- Measures force and torque between a robot's last joint and its tool flange, to 30 N and 10 N m.
- Datum: tool face z = 0, on the tool axis.
- Tool flange: 24 mm boss ending at z = 16, 7.96 pilot 3 high, six M3 screws on a 16 circle from 0°, 3 mm dowel 9 from the axis at 90°. Its rim ends at z = 15.5 and must not touch.
- A foam ring, 53.8 to 60.2 across, is squeezed to 2.1 on that rim.
- Joint: 53.96 spigot, 8.5 long, port face z = 49.6; six radial M3 screws from 30° at z = 45.6; 3 mm dowel at 180°, z = 46.6; 59.6 neck.
- Three strain gauges, 10 × 4, at 30°, 150° and 270°.
- Board: 47 across, underside z = 25.5, three M2.5 screws on a 40 circle from 90°.
- M8 socket at 90°, z = 34, seated 29.5 from the axis.
- Hard stop: 23 N m. Outside 63 mm. 2,000 a year.

All load must pass the gauges, and the body must survive 23 N m. I make it a cup whose floor is a spring: a 24 mm hub on three spokes, each 12.5 mm long, 5 mm wide and 5.5 mm high.

In a 23 N m tilt the worst spoke takes about 5.5 N m at its root. On 5 × 5.5² ÷ 6 = 25 mm³ that is 220 MPa, under half the yield of 7075-T6. The roots have 2.2 mm fillets.

The cup is turned, then the spokes are milled from the same piece, so no joint inside the spring can slip. It is anodised, with the gauges' faces masked.

Three ears carry the board. They grow from the wall, not from the hub, so board and socket leads can't carry load past the spokes. A 1.6 mm groove in the front face, with the 0.5 mm gap, gives the foam its 2.1 mm. The socket gets a milled flat.

CAD program (build123d, mm):

```python
"""Sensor body. A cup whose floor is the sensor's spring. Board and socket sit on the wall's side of the spokes, so their leads carry no load past the gauges."""

import math
from build123d import *

TOOL_FACE = 92.1
RUNNING_GAP = 0.5
COLLAR = 1
NECK_STEP = 1.7
LEAD_IN = 0.5
SCREW_SINK = 0.25
DOWEL_D = 3
SEAM_SLOT_PLAY = 0.03
SEAM_SLOT_DEPTH = 5
WALL = 2.5
AXLE_WALL = 1
HUB_HEIGHT = 2.6
CUP_FLOOR = 1  # in the joint, not the floor of this cup
CARRIER = 8
CARRIER_PILOT = 3
PILOT_STEP = 0.5
CARRIER_DOWEL_PLAY = 0.1
GUIDE_RIDGE = 1.8
GUIDE_DEPTH = 8.8
WAVE_SPRING = 1
FRICTION_WASHER = 1
BRAKE_SPRING = 2.4
BRAKE_PLATE = 0.8
SHAFT_FLAT = 0.45
BRAKE_SHIM = 0.3  # in the joint's brake
STAR, STAR_LIFT = 1.5, 0.6
PIN_LENGTH = 8.4
BOARD = 1.6
PLATE = 1.6
SHORT_POST, LONG_POST = 8, 12
MAGNETIC_READER = (4, 8, 10.5)
DISC_LIFT, RING_LIFT = 2.8, 6.5  # above the joint's own board, not the one in this cup
RING = 1
READER_GAP = 0.7
GASKET_GAP = 2.1
TOOL_BOARD_SCREWS = 40
TOOL_BOARD_THREAD = 5.5
TOOL_FLAT = 29.5  # from the axis
SOCKET_FLAT = (90, 34, 12)
FLANGE_THICK, SENSOR_GAP = 15.5, 0.5
SPOKE_ANGLES, SPOKE_WIDTH, SPOKE_HEIGHT, SPOKE_ROOT = (30, 150, 270), 5, 5.5, 2.2
HUB_D = 24
HUB_PILOT = 8
HUB_SCREWS = 16
HUB_DOWEL = 9
WINDOW_D, EAR_D, TOOL_ROOM = 49, 7, 50
SENSOR_Z = FLANGE_THICK + SENSOR_GAP
SPOKE_TOP = SENSOR_Z + SPOKE_HEIGHT
TOOL_LEDGE = SPOKE_TOP + 4
EAR_ANGLES = [angle + 60 for angle in SPOKE_ANGLES]
HUB_SCREW_ANGLES = range(0, 360, 60)
SEAL_CIRCLE, SEAL_GROOVE = 57, 4
PITCH = {1.6: 0.35, 2: 0.4, 2.5: 0.45, 3: 0.5, 4: 0.7, 6: 1}
CLEARANCE = {1.6: 1.8, 2: 2.2, 2.5: 2.9, 3: 3.4, 4: 4.5, 6: 6.6}


def tan(angle):
    return math.tan(math.radians(angle))


def polar(radius, angle, z=0):
    return Vector(radius * math.cos(math.radians(angle)), radius * math.sin(math.radians(angle)), z)


class Size:
    """One size of joint. Its axis is z, with the output below; the side port looks along +x from the origin."""

    def __init__(self, name, **sizes):
        self.name = name
        vars(self).update(sizes)
        self.r = self.d / 2
        self.neck_r = self.r - NECK_STEP
        self.out = self.end + RUNNING_GAP + COLLAR
        self.spline_z = -self.out + self.flange
        self.race_z = self.spline_z + self.spline_t
        self.gear_z = self.race_z + self.race_t + self.brim_t
        self.spring_z = self.gear_z + 1
        self.front_bearing_z = self.spring_z + WAVE_SPRING
        self.boss_z = self.spring_z + self.bearing_t
        self.seal_boss = min(self.bearing_d / 2 + WALL, self.pitch_d / 2 - 1)
        self.stack_top = self.stack_z + self.stack
        self.seat_z = self.stack_top + self.winding + 3.5
        self.carrier_top = self.seat_z + CARRIER
        self.rear_bearing_z = self.seat_z - CARRIER_PILOT
        self.register_d, self.register_z = self.stator_d + 2 * PILOT_STEP, self.rear_bearing_z - 0.5
        self.star_z = self.carrier_top + GUIDE_RIDGE + STAR_LIFT
        self.brake_spring_z = self.star_z - FRICTION_WASHER - BRAKE_PLATE - BRAKE_SPRING
        self.brake_plates = (self.brake_spring_z - BRAKE_PLATE, self.brake_spring_z + BRAKE_SPRING, self.star_z + STAR + FRICTION_WASHER)
        self.circlip_z = self.brake_plates[0] - self.circlip
        self.upper_circlip_z = self.brake_plates[-1] + BRAKE_PLATE + BRAKE_SHIM
        self.flats = self.shaft - 2 * SHAFT_FLAT
        self.board_z = self.carrier_top + SHORT_POST
        self.board_top = self.board_z + BOARD
        self.plate_z = self.board_top + LONG_POST
        self.post_top = self.plate_z + PLATE + SHORT_POST
        self.pin_z = self.carrier_top + GUIDE_RIDGE - PIN_LENGTH
        self.guide_z = self.carrier_top + GUIDE_RIDGE - GUIDE_DEPTH
        self.axle_z = -self.out - CUP_FLOOR
        self.axle_top = self.board_top + RING_LIFT + HUB_HEIGHT + RING
        self.journal, self.tail_seat, self.tail_t = self.axle_bearing
        self.tail_bearing_z = self.board_top + DISC_LIFT - self.tail_t
        self.axle_seat, self.axle_bore, self.shaft_bore = self.axle - 2, self.journal - 2 * AXLE_WALL, self.tail_seat - 1
        self.race_seal_d, self.race_seal_t = self.race_d + 2, self.seal_t - 1
        self.race_seal_top = self.race_z + 1 + self.race_seal_t
        self.hub_top = self.gear_z - self.seal_t - 1
        self.nose = self.axle + 4
        self.seal_d = self.shaft + 6
        self.pin_r = self.shaft / 2 + 11
        self.disc_r = self.shaft / 2 + 5
        self.optical_r, self.magnetic_r = self.disc_r - 1, self.disc_r + READER_GAP + MAGNETIC_READER[0] / 2
        self.board_r = self.r - 3.6
        self.board_flat = self.r - 9


SMALL = Size("Small", d=63, end=41, top=47, rim=27, slope=12, cap_edge=7, blend=4,
             neck=8.5, spigot=54, seam_screw=3, seam_screw_length=8, screws=6,
             gear=11, pitch_d=28, gear_d=57, gear_bolts=51.5, race_d=44, spline_d=42, spline_bolts=36, screw=2.5,
             flange=3.5, spline_t=5, race_t=9.5, brim_t=2, gear_screws=6, gear_screw_length=16, output_screws=6, output_screw_length=14,
             stator_d=40, stator_bore=25.5, rotor_bore=17, slots=12, stack_z=-12.5, stack=10, winding=3,
             shaft=15, bearing_d=24, bearing_t=5, seal_t=3, axle=10, axle_bearing=(8, 12, 3.5), cord_bore=29.5,
             circlip=1, washer_d=22, shim_d=21, brake_spring=(0.3, 3.8, 70), preload=(4, 0.3, 45), brake="Wrist brake",
             post_r=24, plate_r=13, socket_r=18, socket_row=(-8, 1, 8.5))
TOOL_LENGTH = TOOL_FACE - SMALL.out
ON_FLOOR = (Align.CENTER, Align.CENTER, Align.MIN)


def section(*points):
    """Half section of a round piece. A point is (r, z), (r, z, chamfer) or (r, z, 0, fillet)."""
    with BuildSketch(Plane.XZ) as sketch:
        with BuildLine():
            Polyline(*[p[:2] for p in points], close=True)
        make_face()
        for r, z, *edge in points:
            corner = sketch.vertices().sort_by_distance((r, z, 0))[0]
            if len(edge) == 1:
                chamfer(corner, edge[0])
            elif edge:
                fillet(corner, edge[1])
    return sketch.sketch


def ring_section(bore, outside, z0, z1):
    return section((bore / 2, z0), (outside / 2, z0), (outside / 2, z1), (bore / 2, z1))


def drill_depth(d, thread_depth):
    return thread_depth + 3 * PITCH[d]


def tapped(d, depth):
    """A blind tapped hole that runs down from z = 0."""
    core, floor = (d - PITCH[d]) / 2, -drill_depth(d, depth)
    with BuildPart() as hole:
        revolve(section((0, 0), (d / 2, 0), (d / 2, -depth), (core, -depth), (core, floor), (0, floor - core * tan(20))), Axis.Z)
    return hole.part


def screw_angles(j):
    return [(k + 0.5) * 360 / j.screws for k in range(j.screws)]


def around(radius, angles, z=0):
    return [Pos(polar(radius, a, z)) for a in angles]


def radial(radius, angle, z):
    """A place on a round wall, with z pointing out of it."""
    return Location(Plane(polar(radius, angle, z), x_dir=(0, 0, 1), z_dir=polar(1, angle)))


def seam_screws(j):
    """The screw heads of a seam. A seam's origin is the middle of the port's face, and its z points out of the port."""
    return [radial(j.neck_r - SCREW_SINK, a, 0.25 - j.neck / 2) for a in screw_angles(j)]


def countersinks(j):
    head, hole = 1.12 * j.seam_screw, CLEARANCE[j.seam_screw] / 2
    with BuildPart() as sink:
        revolve(section((0, 0.5), (head + 0.5, 0.5), (hole, hole - head), (hole, -5), (0, -5)), Axis.Z)
    return [place * sink.part for place in seam_screws(j)]


def dowel_slot(j):
    with BuildPart() as slot:
        with Locations((-j.spigot / 2, 0)):
            Box(2 * (j.r - j.spigot / 2), DOWEL_D + SEAM_SLOT_PLAY, 2 * SEAM_SLOT_DEPTH)
    return slot.part


def side_flat(angle, z, width):
    with BuildPart() as flat:
        with Locations(radial(TOOL_FLAT, angle, z)):
            Box(width, SMALL.d, 5, align=ON_FLOOR)
    return flat.part


def sensor_body_section():
    j, top, bore, well = SMALL, TOOL_LENGTH, HUB_PILOT / 2, (TOOL_BOARD_SCREWS - EAR_D) / 2 - 0.5
    return section((bore, SENSOR_Z, LEAD_IN), (j.r, SENSOR_Z, 0.2), (j.r, top - j.neck, 0.3), (j.neck_r, top - j.neck), (j.neck_r, top, 0.3),
                   (j.spigot / 2, top, LEAD_IN), (j.spigot / 2, top - j.neck - 1), (TOOL_ROOM / 2, top - j.neck - 1), (TOOL_ROOM / 2, TOOL_LEDGE),
                   (well, TOOL_LEDGE), (well, SPOKE_TOP), (bore, SPOKE_TOP))


def sensor_windows():
    """What is cut out of the sensor's floor round hub, spokes and the board's three ears."""
    with BuildSketch() as windows:
        Circle(WINDOW_D / 2)
        Circle(HUB_D / 2, mode=Mode.SUBTRACT)
        with PolarLocations(WINDOW_D / 2, len(SPOKE_ANGLES)):
            Rectangle(WINDOW_D, SPOKE_WIDTH, mode=Mode.SUBTRACT)
        with PolarLocations(TOOL_BOARD_SCREWS / 2 + EAR_D, len(EAR_ANGLES), EAR_ANGLES[0] - SPOKE_ANGLES[0]):
            SlotCenterToCenter(2 * EAR_D, EAR_D, mode=Mode.SUBTRACT)
        fillet([v for v in windows.vertices() if round(2 * math.hypot(v.X, v.Y), 2) in (HUB_D, WINDOW_D)], SPOKE_ROOT)
    return Rot(0, 0, SPOKE_ANGLES[0]) * windows.sketch


with BuildPart() as body:
    revolve(sensor_body_section(), Axis.Z)
    revolve(ring_section(SEAL_CIRCLE - SEAL_GROOVE, SEAL_CIRCLE + SEAL_GROOVE, FLANGE_THICK, FLANGE_THICK + GASKET_GAP), Axis.Z, mode=Mode.SUBTRACT)
    extrude(sensor_windows(), TOOL_LEDGE, dir=(0, 0, 1), mode=Mode.SUBTRACT)
    # The gauges' faces
    with BuildSketch(Plane.XY.offset(SPOKE_TOP)):
        with PolarLocations(WINDOW_D / 2, len(SPOKE_ANGLES), SPOKE_ANGLES[0]):
            Rectangle(WINDOW_D - HUB_D, 3 * SPOKE_WIDTH)
        Circle(WINDOW_D / 2, mode=Mode.INTERSECT)
    extrude(amount=TOOL_LEDGE - SPOKE_TOP, mode=Mode.SUBTRACT)
    with Locations(*around(HUB_SCREWS / 2, HUB_SCREW_ANGLES, SPOKE_TOP)):
        Hole(CLEARANCE[3] / 2)
    with Locations((0, HUB_DOWEL, SPOKE_TOP)):
        Hole((DOWEL_D + CARRIER_DOWEL_PLAY) / 2)
    with Locations(*around(TOOL_BOARD_SCREWS / 2, EAR_ANGLES, TOOL_LEDGE)):
        add(tapped(2.5, TOOL_BOARD_THREAD), mode=Mode.SUBTRACT)
    add(side_flat(*SOCKET_FLAT), mode=Mode.SUBTRACT)
    with Locations(radial(TOOL_FLAT, *SOCKET_FLAT[:2])):
        Hole(8 / 2, 8)
    with Locations((0, 0, TOOL_LENGTH)):
        add([*countersinks(SMALL), dowel_slot(SMALL)], mode=Mode.SUBTRACT)

result = body.part
```
